Design the free upright of a glazed cabinet's left door, the one with the knob. Seen from the front, its free edge is on the right. The door is 808 mm high and 22 mm thick. Measure in from its free edge, up from its bottom, and forward from its rear face.

- Door rails, 22 mm thick, end at 52 mm. The bottom one is 56 mm high; the top one begins at 761 mm.
- A glazing grille fills the opening from 15 mm forward and laps 6 mm over the stile's face. Its middle bar is at 398 mm.
- Behind it lies a 4 mm pane, whose edge is at 44.5 mm, from 48.5 to 768.5 mm up. Wooden strips 9 mm wide and 11 mm thick hold it, with three 25 mm pins.
- Magnets in the case meet the rear face at 26 mm in, 16 and 792 mm up. They need steel discs, 12 x 2 mm, on 3 x 16 screws.
- The knob is 30 mm across and takes an M4 screw from behind, with a 12 mm washer.

A rough pull on the knob reaches 150 N. 200 a year, painted.

Glass, knob, magnets and two corner joints all meet in a piece 52 mm wide, so it is beech, 808 x 52 x 22 mm, routed on both faces.

A rebate at the back, 9 mm wide and 15 mm deep, takes the pane and its strips and gives the pane 1.5 mm of room. It stops short of both ends, where two 8 mm dowel holes a corner need solid wood. Its corners keep the cutter's 3 mm radius.

The knob's 4.5 mm hole is level with the grille's middle bar and 23 mm in, so the knob stays 8 mm clear of the grille. At 150 N, the washer presses on the wood with 150 / 97 = 1.5 MPa.

The discs sit flush in recesses 2 mm deep, so the door closes flat on its stop. In front, a rounded edge and a groove 1.5 mm deep form a bead round the door.

CAD program (CadQuery, mm):

```python
"""Left lock stile, lying on its back: y runs up the door, z forward. Drawn for the right door, with its free edge at x = 0, then mirrored."""

import cadquery as cq

FRAME_T = 22
FIT = 0.2  # play of a strike disc in its recess
DOWEL_D = 8
DOWEL_END = 21
SCREW = {"strike": (3, 16)}  # wood screws
OPENING_H = 814
EDGE_R = 2
QUIRK_D = 4
QUIRK_DEEP = 1.5
GLASS_T = 4
DOOR_W, DOOR_GAP, LOCK_STILE, HINGE_STILE, BOTTOM_RAIL = 312, 3, 52, 47, 56
DOOR_H = OPENING_H - 2 * DOOR_GAP
QUIRK_IN, QUIRK_R = 7.5, 3  # the groove behind the edge bead; it turns its corners in an arc
BEAD_PROUD = 5
GRILLE_T = 12
BAR_YS = (229, 398, 567)
BAR_X = (LOCK_STILE + DOOR_W - HINGE_STILE) / 2
WAVE_PEAK = 761  # lower edge of the top rail
REBATE_W, REBATE_DEEP, REBATE_R = 9, FRAME_T - GRILLE_T + BEAD_PROUD, 3  # for the pane
REBATE_X, REBATE_Y = DOOR_W - LOCK_STILE - HINGE_STILE + 2 * REBATE_W, WAVE_PEAK - BOTTOM_RAIL + 2 * REBATE_W
REBATE_AT = (BAR_X, (WAVE_PEAK + BOTTOM_RAIL) / 2)
STRIP_T = REBATE_DEEP - GLASS_T
LONG_NAILS, NAIL_L, NAIL_PILOT = (-280, 0, 280), 25, 1.1  # pins along the glazing strips
DOOR_DOWEL_YS = (12, 29, DOOR_H - 29, DOOR_H - 12)
MAGNET_UP = 19
STRIKE_D = 12
STRIKE_T = 2
STRIKE_YS = (MAGNET_UP - DOOR_GAP, DOOR_H - MAGNET_UP + DOOR_GAP)
DOOR_KNOB_AT = (23, BAR_YS[1])


def quirk():
    """The groove's cutter, round the stile's outer edges and on into the rails."""
    z = FRAME_T + QUIRK_D / 2 - QUIRK_DEEP
    near, far = QUIRK_IN, DOOR_H - QUIRK_IN
    path = (
        cq.Workplane("XY", origin=(0, 0, z))
        .moveTo(DOOR_W / 2, near)
        .lineTo(QUIRK_IN + QUIRK_R, near)
        .tangentArcPoint((QUIRK_IN, near + QUIRK_R), relative=False)
        .lineTo(QUIRK_IN, far - QUIRK_R)
        .tangentArcPoint((QUIRK_IN + QUIRK_R, far), relative=False)
        .lineTo(DOOR_W / 2, far)
    )
    return cq.Workplane("YZ", origin=(DOOR_W / 2, near, z)).circle(QUIRK_D / 2).sweep(path)


def make_lock_stile():
    rebate = (
        cq.Workplane("XY")
        .center(*REBATE_AT)
        .rect(REBATE_X, REBATE_Y)
        .extrude(REBATE_DEEP)
        .edges("|Z")
        .fillet(REBATE_R)
    )
    wood = (
        cq.Workplane("XY")
        .box(LOCK_STILE, DOOR_H, FRAME_T, centered=False)
        .faces(">Z")
        .edges("not >X")
        .fillet(EDGE_R)
        .cut(quirk())
        .cut(rebate)
    )

    # dowels of the rails
    wood = (
        wood.copyWorkplane(cq.Workplane("YZ", origin=(LOCK_STILE, 0, 0)))
        .pushPoints([(y, FRAME_T / 2) for y in DOOR_DOWEL_YS])
        .circle(DOWEL_D / 2)
        .cutBlind(-DOWEL_END)
    )

    # pins of the glazing strip
    wood = (
        wood.copyWorkplane(cq.Workplane("YZ", origin=(LOCK_STILE - REBATE_W, 0, 0)))
        .pushPoints([(REBATE_AT[1] + y, STRIP_T / 2) for y in LONG_NAILS])
        .circle(NAIL_PILOT / 2)
        .cutBlind(-NAIL_L / 2)
    )

    # knob
    wood = (
        wood.copyWorkplane(cq.Workplane("XY"))
        .pushPoints([DOOR_KNOB_AT])
        .circle(4.5 / 2)
        .cutBlind(FRAME_T)
    )

    # strikes and their screws
    strikes = [(LOCK_STILE / 2, y) for y in STRIKE_YS]
    screw_d, screw_l = SCREW["strike"]
    wood = (
        wood.copyWorkplane(cq.Workplane("XY"))
        .pushPoints(strikes)
        .circle((STRIKE_D + FIT) / 2)
        .cutBlind(STRIKE_T)
    )
    return (
        wood.copyWorkplane(cq.Workplane("XY"))
        .pushPoints(strikes)
        .circle(0.7 * screw_d / 2)
        .cutBlind(STRIKE_T + round(screw_l - STRIKE_T + 1))
    )


lock_stile = make_lock_stile()

result = lock_stile.mirror("YZ")
```
